Could you do the strip that keeps a gripper jaw down in its channel? Two per gripper, 800 a year. Take z 0 as the jaw housing's top face, with x along the jaw's travel and y across it.

The steel jaw's shoulder lies 0.05 mm below z 0 and reaches out to y 19. Its upright rib occupies y 10.5 to 16.5 and stands 8.4 mm high. Over its stroke the jaw covers x -28 to 26. The rib is guided elsewhere, so the strip mustn't touch it.

Two M4 cap screws at x ±15.5, y 26 go down through the housing. The housing's outline is 80 by 64 mm with 26 mm corners, and the strip should follow it. The fingers sit on the rib, so nothing may stand above z 8. Gripping tips the jaw up against the strip with up to 170 N. It works dry, indoors.

The strip only has to hold the jaw's shoulder down, so a flat bar 8 mm thick is enough. I mill it from 6061 plate. The jaw slides against its underside, so it's anodised, in black.

The inner edge is at y 16.85, which is 0.35 mm from the rib. An M4 screw has 0.25 mm of play to each side in its 4.5 mm hole, so the strip stays clear of the rib if the screws stand central in the housing. Play in the housing's own holes could use up the rest, so the gap is checked at fitting. The strip still covers 2.15 mm of the shoulder. At that edge it's about 75 mm long, so the jaw stays under it at both ends of its stroke.

The 4 mm deep counterbores sink the screw heads flush and leave 4 mm of metal beneath them. The outer edge follows the housing's outline, with a 2.5 mm bevel along the top.

The model, in CadQuery:

```python
"""Jaw gib. The jaw housing's top face, z 0 in the brief, lies at z 116 here; x and y are the brief's."""

import cadquery as cq

GIB_Z = 116
GRIPPER_FACE = 124
OVAL = (80, 64, 26)
JAW_Y = 13.5
JAW_RIB = 6
SCREW_HOLE, SCREW_HEAD = 4.5, 7.6

GIB_SCREWS = [(15.5, 26), (-15.5, 26)]

COVER_BEVEL, COVER_SINK = 2.5, 4
GIB_EDGE = JAW_Y + JAW_RIB / 2 + 0.35

oval = (
    cq.Workplane("XY", origin=(0, 0, GIB_Z))
    .rect(OVAL[0], OVAL[1])
    .extrude(GRIPPER_FACE - GIB_Z)
    .edges("|Z")
    .fillet(OVAL[2])
    .faces(">Z")
    .edges()
    .chamfer(COVER_BEVEL)
)

strip = cq.Workplane("XY", origin=(0, GIB_EDGE, GIB_Z)).box(
    100, 50 - GIB_EDGE, GRIPPER_FACE - GIB_Z, centered=(True, False, False)
)

result = (
    oval.intersect(strip)
    .faces(">Z")
    .workplane(origin=(0, 0, GRIPPER_FACE))
    .pushPoints(GIB_SCREWS)
    .cboreHole(SCREW_HOLE, SCREW_HEAD, COVER_SINK)
)
```
